- Underside of a drone's left wing. Datum: the root's leading edge; x aft, y outward.
- Section: 12% thick, 2% camber. Chord 236 mm at the root; the leading edge moves aft 0.019 and the trailing edge forward 0.0735 per mm of y. Length 1115 mm, the last 115 rounded to a tip.
- It meets the upper skin in the chord plane. Ribs, and foam poured between them, support it from inside; carbon spars take the bending.
- A boom fairing's keel, 25 mm wide, comes through at y = 295, from x = 27 to the trailing edge.
- The aileron's hinge starts at x = 163, y = 527 and runs outward 545 mm, 4.2 degrees forward. The aileron's nose radius is 4.6.
- Servo frame, 50 x 46 mm: centred 60 ahead of the hinge, from 8 inboard to 38 outboard of its start.
- Air load 0.7 kPa. Summer sun.
- 150 a year.

With spars for bending and foam behind it, the skin has to hold the shape, pass air load inward and, with the upper skin, carry most of the outer wing's twist. The twist is light work: just outboard of the servo's opening the skins enclose some 2600 mm2, so each N m shears them by 1000 / (2 x 2600 x 0.65) = 0.3 MPa. The opening breaks the lower skin for 46 mm. Over the skin's 145 mm from nose to web that shear comes to 0.3 x 0.65 x 145 = 28 N; if the 66 mm strip ahead of the opening takes it all, it bends by 28 x 23 / (0.65 x 66^2 / 6) = 1.4 MPa, still little for ASA. I form it from ASA sheet in a hollow tool, so the outside takes the tool's smooth face. ASA resists sunlight, and paint covers it.

The wall is 0.65 mm. Each further 0.1 mm would add about 19 g, and the foam already keeps the skin from buckling.

The router then cuts three openings. The keel's slot is 25.3 mm wide and starts at x = 25; it leaves only some 19 mm of skin at the nose, so the piece needs care until it is bonded. The servo's opening is 51.8 x 46.2 mm, just larger than the frame. The aileron's cut-out ends 3.6 mm ahead of the hinge, so the skin's edge laps the aileron's round nose.

The skin begins 0.2 mm outside the root plane, and 0.08 mm is left at the seam for half the glue line. At the trailing edge that leaves room for only 0.42 mm of wall, so the sheet's last 3 mm there are sanded to a taper on the inside after forming.

The part in CadQuery (millimetres):

```python
"""Left lower wing skin. It is built as the right one and mirrored at the end, so outward is -y in the result."""

import math
import cadquery as cq

SPAN = 2400
WING_SKIN = 0.65
SEAM = 0.08  # half the glue line between two halves
PAST = 0.25  # a half's body reaches so far past its parting
SKIN_ROOT = 0.2  # a skin ends so far short of its panel's root
SLIP = 0.1  # play in a glued slot, a side
ROOT_Y = 85
THICKNESS, TRAILING_EDGE = 0.12, 1.0
# The panel: x aft from the root's leading edge, y outward, z up from the chord
CHORD, LEAD, TRAIL = 236, 0.019, -0.0735
PANEL_SPAN = SPAN / 2 - ROOT_Y
TIP, TIP_CUT = 115, 130
CAMBER = 0.02
FLAP_START, FLAP_LENGTH = 530, 545
HINGE_Z = 1.8
FLAP_CHORD = 34  # hinge to trailing edge
LIP = 3.6
LINK = 52
HORN_T = 1.5
SERVO_OFFSET = -8
BAY_HALF = 25
BAY_Y = (-8, 38)
BAY_Z = (-5.2, 7.2)
COVER_T = 1
BOOM_Y = 380
KEEL_HALF = 12.5
KEEL_FRONT = 27
BOOM_RIB = BOOM_Y - ROOT_Y


def edge_of(inside, here, there):
    """Where a test that holds here stops holding on the way there."""
    for _ in range(24):
        middle = (here + there) / 2
        here, there = (middle, there) if inside(middle) else (here, middle)
    return here


def steps(start, end, count):
    return [start + (end - start) * k / count for k in range(count + 1)]


SHARES = [t * t for t in steps(0, 1, 14)]
BALL = [(0, 0, 1), *((math.sin(t) * math.cos(a), math.sin(t) * math.sin(a), math.cos(t)) for t in steps(0, math.pi / 2, 9)[1:] for a in steps(0, 2 * math.pi, 12)[1:])]


def foil_height(u, chord):
    """How far a NACA four-digit section stands under its chord, at the share u of it."""
    half = 5 * THICKNESS * chord * (0.2969 * math.sqrt(u) - 0.126 * u - 0.3516 * u ** 2 + 0.2843 * u ** 3 - 0.1036 * u ** 4)
    return half - CAMBER * chord * (1 - ((u - 0.4) / (0.4 if u < 0.4 else 0.6)) ** 2) + TRAILING_EDGE / 2 * u


def foil_curve(points):
    """From the leading edge, where it stands upright, to the trailing edge."""
    points = [cq.Vector(*p) for p in points]
    lift = points[1].z - points[0].z
    tangents = [cq.Vector(0.03 * abs(lift), 0, lift), points[-1] - points[-2]]
    return cq.Edge.makeSpline(points, tangents=tangents, parameters=list(range(len(points))), scale=False)


def edges(y):
    """Leading and trailing edge; the leading edge sweeps round into the tip."""
    into = min(max((y - PANEL_SPAN) / TIP + 1, 0), 1)
    return LEAD * y + TIP_CUT * (1 - math.sqrt(1 - into ** 2.6)), CHORD + TRAIL * y


def height(x, y, inset=0):
    """Depth of the lower surface under the chord plane."""
    if inset:
        return min(height(x + dx * inset, y + dy * inset) - dz * inset for dx, dy, dz in BALL)
    lead, trail = edges(y)
    if not lead < x <= trail + 1e-6 or y > PANEL_SPAN:
        return 0
    return foil_height((x - lead) / (trail - lead), trail - lead)


def crest(y):
    lead, trail = edges(y)
    return lead + 0.4 * (trail - lead)


def section(y, inset):
    """The lower half's closed outline at y."""
    lead, trail = edges(y)
    if inset:
        lead, trail = (edge_of(lambda x: height(x, y, inset) > 0.03, crest(y), end) for end in (lead, trail))
    xs = [lead + u * (trail - lead) for u in SHARES[1:]]
    curve = foil_curve([(lead, y, PAST), *((x, y, -height(x, y, inset)) for x in xs)])
    start, end = curve.startPoint(), curve.endPoint()
    corner = cq.Vector(end.x, y, PAST)
    return cq.Wire.assembleEdges([curve, cq.Edge.makeLine(end, corner), cq.Edge.makeLine(corner, start)])


def half(inset=0):
    """The lower half from root to tip."""
    def tip_y(turn):
        return PANEL_SPAN + TIP * (math.sin(math.radians(turn)) ** (2 / 2.6) - 1)

    last = edge_of(lambda turn: height(crest(tip_y(turn)), tip_y(turn), inset) > 0.4, 40, 85)
    bays = steps(-3 - inset, PANEL_SPAN - TIP, int(PANEL_SPAN // 130))
    straight = cq.Solid.makeLoft([section(y, inset) for y in bays], True)
    tip = cq.Solid.makeLoft([section(tip_y(turn), inset) for turn in steps(0, last, 16)])
    return cq.Workplane(obj=straight.fuse(tip))


def opening(origin, x_dir, x, y, radius):
    """The room under a round-cornered rectangle of the panel's plan."""
    return (
        cq.Workplane(cq.Plane(origin=(origin.x, origin.y, 2), xDir=x_dir, normal=(0, 0, 1)))
        .center(sum(x) / 2, sum(y) / 2)
        .rect(x[1] - x[0], y[1] - y[0])
        .extrude(-120)
        .edges("|Z")
        .fillet(radius)
    )


# The hinge's frame: y along the hinge from the inner end of the control surface
along = cq.Vector(1, -TRAIL, 0)
trailing = cq.Plane(origin=(CHORD + TRAIL * FLAP_START, FLAP_START, HINGE_Z), xDir=along, normal=(0, 0, 1))
hinge = cq.Plane(origin=trailing.toWorldCoords((-FLAP_CHORD, 0, 0)), xDir=along, normal=(0, 0, 1))

# The servo lies just inside the lower skin, a link's length ahead of the hinge
bay = hinge.toWorldCoords((SERVO_OFFSET - LINK, sum(BAY_Y) / 2, 0))
drop = HINGE_Z - (-height(bay.x, bay.y) - BAY_Z[0] + COVER_T)
servo = hinge.toWorldCoords((-math.sqrt(LINK ** 2 - drop ** 2), 0, -drop))

# What the router cuts out of the skin, in plan
flap_opening = opening(hinge.origin, along, (-LIP, FLAP_CHORD + 6), (-HORN_T - 1.2, FLAP_LENGTH + 1.5), 1.5)
servo_opening = opening(servo, along, (SERVO_OFFSET - BAY_HALF - 0.9, SERVO_OFFSET + BAY_HALF + 0.9), (BAY_Y[0] - SLIP, BAY_Y[1] + SLIP), 1.5)
keel_opening = opening(cq.Vector(0, BOOM_RIB, 0), cq.Vector(1, 0, 0), (KEEL_FRONT - 2, 225), (-KEEL_HALF - 0.15, KEEL_HALF + 0.15), 1.5)

limits = (
    cq.Workplane("XY")
    .box(260, PANEL_SPAN + 1 - SKIN_ROOT, 30 - SEAM, centered=False)
    .translate((-10, SKIN_ROOT, -30))
)

skin = (
    half()
    .intersect(limits)
    .cut(half(WING_SKIN))
    .cut(flap_opening)
    .cut(servo_opening)
    .cut(keel_opening)
)

result = skin.mirror("XZ")
```
